This housing turns a bare motor into a kit piece that plugs into many models. Pupils should see the motor. Datum: the motor's front face, on its axis.

- Motor: 21 mm across, 25 mm long. Ahead of it turns a 6 mm axle with an 11 mm flange, from 1.9 to 2.9 mm. Farther forward the axle has an 8.3 mm collar; it is pressed on the motor first and goes in with it from the rear. The flange must hold when the propeller is pulled off, 20 to 50 N. The propeller starts 11.5 mm ahead.
- Side beam: its face is 15 mm from the axis, with 8 mm holes at 0, 10 and 20 mm behind the datum, 8.6 mm wide at their mouths.
- Below: a 10 mm wide rod with one 8 mm socket, 14 mm under the axis and 20 mm behind. It must not swivel.
- Rear cover: ends 34.5 mm behind. Four sprung barbs, 3.6 mm wide, 1.4 mm long and 7 mm above and below the axis, catch at 28.6 mm.

Plug forces about 20 N a stud. 20,000 a year.

Clear polycarbonate shows the motor and is tough enough for thin snap windows and studs. The box is injection moulded, open at the rear, with four slides for the side walls.

It measures 39 × 29 × 28 mm with 1.4 mm walls. Two studs, 20 mm apart, stand on each side wall and on the front, so it plugs in by any face but the rear. The left and right walls are 14.5 mm from the axis, so their studs stand on 0.5 mm feet, with a pad between, to seat the beam at 15 mm. The feet are narrower than the holes' mouths and don't bear, so the pad alone seats the beam. It lies over the beam's middle hole and is 10 mm long: its 9.8 mm top bears on about 0.6 mm beyond each end of the 8.6 mm mouth, where a 9 mm pad would bear on only 0.1 to 0.2 mm. It clears the feet by 0.8 mm.

Two cheeks, 10.1 mm apart, flank the lower rear stud and stop the rod from swivelling.

Inside, four ribs centre the can with 0.1 mm of play, and their steps take its front face. The 9 mm front hole passes the axle with its 8.3 mm collar but not the 11 mm flange, which bears on 1 mm all round.

Four windows take the barbs with 0.2 mm behind them. A notch at the rear edge lets the cover be pried out.

The part in FreeCAD (millimetres):

```python
"""Motor box. Origin at the brief's datum; z runs forward, x across and y up.

BOX_FRONT, BOX_REAR, RIB_END and CATCH_X count rearward.
"""

import math
import FreeCAD as App
import Part
from FreeCAD import Vector

GRID = 10
DRAFT = 0.6
BORE = 8
SEAT = 2.8  # length over which the ribs centre the can, without draft
LEAD_IN = 0.3
SPRUNG_GRIP = 0.1  # interference on the ribs or beads of a wall or finger that springs
STUD_D, STUD_L, STUD_BORE = BORE - 0.1, 4.8, 5.7
STUD_RIBS, STUD_RIB_D, STUD_RIB_W = 3, BORE + SPRUNG_GRIP, 1  # they bend the stud's thin rim in: on and off with 20 N
STUD_RIB_RUN = 0.4  # over which a rib runs out before the tip's chamfer
STUD_CHAMFER = 0.4
STUD_PITCH = 2 * GRID
INSIDE_R = 0.5  # at the floors of pockets
PRY_W, PRY_H = 5, 1.8  # notch for prying the motor's cover out
CAN_D = 21
BOX_FRONT, BOX_REAR = -4.5, 34.5
BOX_W, BOX_H, BOX_R = 29, 28, 1
BOX_WALL = 1.4
BOX_MOUTH = (BOX_W - 2 * BOX_WALL, BOX_H - 2 * BOX_WALL)
BOX_HOLE, BOX_DOT_AT = 9, 11.5
FRONT_STUD_L = 4
BEAM_IN = 1.5 * GRID  # from the motor's axis to the beam's inner face
PAD_L, PAD_W = 10, 4  # the beam's seat between the side studs; it bears beyond the mouth of the hole that it spans
CHEEK_T, CHEEK_H, CHEEK_PLAY = 1.2, 1.2, 0.1  # beside the rear lower stud, they keep a rod on it from turning
RIB_T, RIB_END, MOTOR_PLAY = 1.7, 22, 0.1
CATCH_X, CATCH_Z = 28.8, 7
BOX_WINDOW = (1.6, 4.4)
DOT_D = 1.2

X, Y, Z = Vector(1, 0, 0), Vector(0, 1, 0), Vector(0, 0, 1)


def slope(angle):
    return math.tan(math.radians(angle))


def span(middle, width):
    return (middle - width / 2, middle + width / 2)


def place(x=0, y=0, z=0, axis=Z, angle=0):
    return App.Placement(Vector(x, y, z), App.Rotation(axis, angle))


def placed(shape, placement):
    return shape.transformed(placement.toMatrix())


def rectangle(x, y, z, inset=0, radius=0):
    """A wire at height z over the ranges x and y, moved in by inset; radius is that of the corners before the inset."""
    x0, x1 = min(x) + inset, max(x) - inset
    y0, y1 = min(y) + inset, max(y) - inset
    if not radius:
        return Part.makePolygon([Vector(x0, y0, z), Vector(x1, y0, z), Vector(x1, y1, z), Vector(x0, y1, z), Vector(x0, y0, z)])
    r = radius - inset
    return Part.Wire([
        Part.makeLine(Vector(x0 + r, y0, z), Vector(x1 - r, y0, z)),
        Part.makeCircle(r, Vector(x1 - r, y0 + r, z), Z, 270, 360),
        Part.makeLine(Vector(x1, y0 + r, z), Vector(x1, y1 - r, z)),
        Part.makeCircle(r, Vector(x1 - r, y1 - r, z), Z, 0, 90),
        Part.makeLine(Vector(x1 - r, y1, z), Vector(x0 + r, y1, z)),
        Part.makeCircle(r, Vector(x0 + r, y1 - r, z), Z, 90, 180),
        Part.makeLine(Vector(x0, y1 - r, z), Vector(x0, y0 + r, z)),
        Part.makeCircle(r, Vector(x0 + r, y0 + r, z), Z, 180, 270),
    ])


def fillet_end(shape, z, radius):
    """Round the edges that lie at height z."""
    return shape.makeFillet(radius, [e for e in shape.Edges if abs(e.CenterOfMass.z - z) < 1e-4])


def block(x, y, z, radius=0, draft=DRAFT, floor=0):
    """A rib or pocket over the ranges x and y, which narrows by its draft from z[0] to z[1]; floor rounds that end."""
    start = rectangle(x, y, z[0], 0, radius)
    if draft:
        end = rectangle(x, y, z[1], abs(z[1] - z[0]) * slope(draft), radius)
        feature = Part.makeLoft([start, end], True, True)
    else:
        feature = Part.Face(start).extrude(Vector(0, 0, z[1] - z[0]))
    if floor:
        feature = fillet_end(feature, z[1], floor)
    return feature


def turned(*profile):
    """A round body about z, from its corners (radius, z)."""
    points = [Vector(r, 0, z) for r, z in profile]
    return Part.Face(Part.makePolygon(points + points[:1])).revolve(Vector(0, 0, 0), Z, 360)


def pin(d, z, draft=DRAFT):
    """A round boss or core pin, which narrows by its draft from z[0] to z[1]."""
    height = abs(z[1] - z[0])
    return Part.makeCone(d / 2, d / 2 - height * slope(draft), height, Vector(0, 0, z[0]), Vector(0, 0, math.copysign(1, z[1] - z[0])))


def stud_flank(start, end, draft=2 * DRAFT):
    """Corners (radius, z) of a stud's outside from z = start: taper and chamfer."""
    way, tip = math.copysign(1, end - start), STUD_D / 2 - abs(end - start) * slope(draft)
    return [(STUD_D / 2, start), (tip, end - way * STUD_CHAMFER), (tip - STUD_CHAMFER, end)]


def stud_ribs(z, run=STUD_RIB_RUN, count=STUD_RIBS):
    """Low ribs round a stud, with their crests from z[0] to z[1] and a ramp at each end"""
    crest, foot, ends = STUD_RIB_D / 2, STUD_D / 2 - LEAD_IN / 2, (z[0] - run, z[1] + run)
    bar = Part.makeBox(2, STUD_RIB_W, ends[1] - ends[0], Vector(BORE / 2 - 1, -STUD_RIB_W / 2, ends[0]))
    bars = [bar.rotated(Vector(0, 0, 0), Z, i * 360 / count) for i in range(count)]
    ring = turned((foot, ends[0]), (crest, z[0]), (crest, z[1]), (foot, ends[1]), (foot - LEAD_IN, z[1]), (foot - LEAD_IN, z[0]))
    ring = ring.rotated(Vector(0, 0, 0), Z, 180)  # puts the seam between two ribs
    return ring.common(bars[0].multiFuse(bars[1:]))


def kit_stud(length=STUD_L, foot=0.0, root=0.0, bore=STUD_BORE):
    """The kit's thin-walled stud on a face at z = 0, raised by a foot; root runs on into the wall."""
    inner, end, r = bore / 2, foot + length, STUD_D / 2 + foot / 2
    below = [(0, 0), (0, -root), (r, -root)] * bool(root) + [(r, 0), (r - foot / 10, foot)] * bool(foot)
    stud = turned(*below, *stud_flank(foot, end), (inner, end), (inner - end * slope(2 * DRAFT), 0))
    return stud.fuse(stud_ribs((0, end - STUD_CHAMFER - STUD_RIB_RUN))).removeSplitter()


BOX_Z = (-BOX_REAR, -BOX_FRONT)
BOX_SIDES = [(0, BOX_W / 2), (90, BOX_H / 2), (180, BOX_W / 2), (270, BOX_H / 2)]  # each wall's bearing and distance


def box_room():
    return block(span(0, BOX_MOUTH[0]), span(0, BOX_MOUTH[1]), (BOX_Z[0], BOX_Z[1] - BOX_WALL), BOX_R, floor=INSIDE_R)


def box_face(angle, wall):
    """A wall's outer face: z points out of it, and x to the rear."""
    return place(angle=angle) * place(x=wall, axis=Y, angle=90)


def box_foot(angle, wall):
    """The side studs stand on feet, which bring a beam onto the grid."""
    return BEAM_IN - wall if angle % 180 == 0 else 0


box = block(span(0, BOX_W), span(0, BOX_H), BOX_Z, BOX_R, draft=0)
box = fillet_end(box, BOX_Z[1], BOX_R - 0.2)

outside = []
for angle, wall in BOX_SIDES:
    face, pad = box_face(angle, wall), box_foot(angle, wall)
    for along in (0, STUD_PITCH):
        outside.append(placed(kit_stud(foot=pad, root=BOX_R), face * place(x=along)))
    if pad:
        outside.append(placed(block(span(STUD_PITCH / 2, PAD_L), span(0, PAD_W), (0, pad), 1, draft=10), face))
for way in (1, -1):
    outside.append(placed(kit_stud(FRONT_STUD_L, root=BOX_R), place(way * GRID, 0, BOX_Z[1])))
    cheek = way * (GRID + CHEEK_PLAY + CHEEK_T) / 2
    outside.append(placed(block(span(cheek, CHEEK_T), span(-STUD_PITCH, GRID), (0, CHEEK_H), draft=5), place(y=-BOX_H / 2, axis=X, angle=90)))
box = box.multiFuse(outside).removeSplitter()
box = box.cut(placed(pin(DOT_D, (BOX_Z[1], BOX_Z[1] - LEAD_IN), 5), place(y=BOX_DOT_AT)))
box = box.cut(box_room())

# Four ribs centre the can, and their steps take its front face
seat, front = (CAN_D + MOTOR_PLAY) / 2, BOX_Z[1] - BOX_WALL
ribs = []
for angle, wall in BOX_SIDES:
    corners = [(wall - 0.5, front), (seat - 3, front), (seat - 2.9, 0), (seat, 0), (seat, -SEAT), (seat + 0.3, 2 - RIB_END), (wall - 0.5, -RIB_END)]
    points = [Vector(x, -RIB_T, z) for x, z in corners]
    rib = Part.Face(Part.makePolygon(points + points[:1])).extrude(Vector(0, 2 * RIB_T, 0))
    rib = rib.common(block((0, wall), span(0, RIB_T), (front, -RIB_END)))
    ribs.append(placed(rib, place(angle=angle)))
box = box.multiFuse(ribs).removeSplitter()

box = box.cut(pin(BOX_HOLE, (front, BOX_Z[1])))
box = box.cut(block(span(0, PRY_W), (-BOX_H / 2 - 1, 1 - BOX_MOUTH[1] / 2), (BOX_Z[0], BOX_Z[0] + PRY_H), draft=5))
for way in (1, -1):
    for height in (CATCH_Z, -CATCH_Z):
        box = box.cut(block((way * (BOX_W / 2 - 2), way * BOX_W / 2), span(height, BOX_WINDOW[1]), (-CATCH_X, BOX_WINDOW[0] - CATCH_X), draft=0))

result = box.removeSplitter()
Part.show(result)
```
